- Sits on the lower end of a shower chair's frame tube and guides the leg that slides over it.
- Frame tube: 25 mm outside, 22 mm bore. Datum: its cut end.
- Sliding leg: 25.6 mm bore. It must run freely and not touch the frame tube's end.
- When the leg is pulled off, a collar with a 25.4 mm bore has to pass over this part, in both directions.
- A spring lies in the frame tube from 34 mm above the datum.
- Side load up to about 290 N; none of the sitter's weight.
- Water inside the frame tube must drain past.
- It is pushed in once and stays. 240,000 a year.

This is a bearing and a stopper in one, so it is injection moulded in PP, which slides on wet aluminium without lubricant.

The head is 25.2 mm across and 3 mm high. That leaves 0.4 mm of play in the leg, and 0.2 mm in the collar that must pass; bevels on both rims lead the collar over. On the head's straight band 290 N gives about 6 MPa.

The skirt reaches 14 mm into the frame tube, well short of the spring. Two crossing slits divide it into four fingers with walls of about 1 mm at the tip. They are 0.1 mm oversize on the bore, and barbs standing 0.3 mm further out press on it, so the plug holds without glue or a hole in the tube. A 17 mm opening through the head drains the tube.

The part in OpenSCAD (millimetres):

```openscad
// Guide plug. Its head runs in the lower leg and slips through the collar's lip both ways; water drains through its hole.

$fn = 96;

DRAFT = 1;
FRAME_D = 25;
TUBE_WALL = 1.5;  // of the bent tubes
LEG_WALL = 1.2;  // of the lower legs
LEG_D = 28;
PLUG_L = 14;
PLUG_WALL = 1.3;
PLUG_SLIT = 2.5;
PLUG_BARB = 0.3;
GUIDE_HEAD = 3;
GUIDE_HOLE = [17.5, 17];
PRESS = 0.1;  // plastic on tube: interference
PLAY = 0.4;  // running clearance
LEAD = 0.6;  // lead-in
FRAME_BORE = FRAME_D - 2 * TUBE_WALL;
eps = 0.01;

// The outside of a plug's skirt, from the head over the barb to the tip.
function skirt(bore) =
    let (r = (bore + PRESS) / 2, z = PLUG_L / 2)
    [[r, 0], [r, z], [r + PLUG_BARB, z], [r + PLUG_BARB, z + LEAD], [r - PLUG_BARB, PLUG_L]];

// An inner corner's fillet, from the drafted wall down to the floor at z = 0.
function root_fillet(x, r, steps = 16) =
    let (cx = x - r / tan((90 + DRAFT) / 2))
    [for (i = [0:steps])
        let (a = -DRAFT - (90 - DRAFT) * i / steps)
        [cx + r * cos(a), r + r * sin(a)]];

bore = FRAME_BORE;
head_d = LEG_D - 2 * LEG_WALL - PLAY;
head = GUIDE_HEAD;
hole = GUIDE_HOLE;
ramp = LEAD;

root = bore / 2 - PLUG_WALL - PLUG_L * tan(DRAFT);
rim = head_d / 2;

slit_depth = PLUG_L - 2 * LEAD;
slit_top = PLUG_SLIT / 2;
slit_bottom = slit_top - slit_depth / tan(87);

module section() {
    polygon(concat(
        [[hole[0] / 2, -head], [rim - LEAD, -head], [rim, LEAD - head], [rim, -ramp], [rim - ramp, 0]],
        skirt(bore),
        [[bore / 2 - PLUG_WALL, PLUG_L]],
        root_fillet(root, LEAD),
        [[hole[1] / 2, 0]]
    ));
}

module slit() {
    rotate([90, 0, 0])
        linear_extrude(2 * bore, center = true)
            polygon([
                [-slit_top, PLUG_L], [-slit_top, PLUG_L + eps],
                [slit_top, PLUG_L + eps], [slit_top, PLUG_L],
                [slit_bottom, PLUG_L - slit_depth], [-slit_bottom, PLUG_L - slit_depth],
            ]);
}

difference() {
    rotate_extrude() section();
    for (angle = [0, 90])
        rotate(angle) slit();
}
```
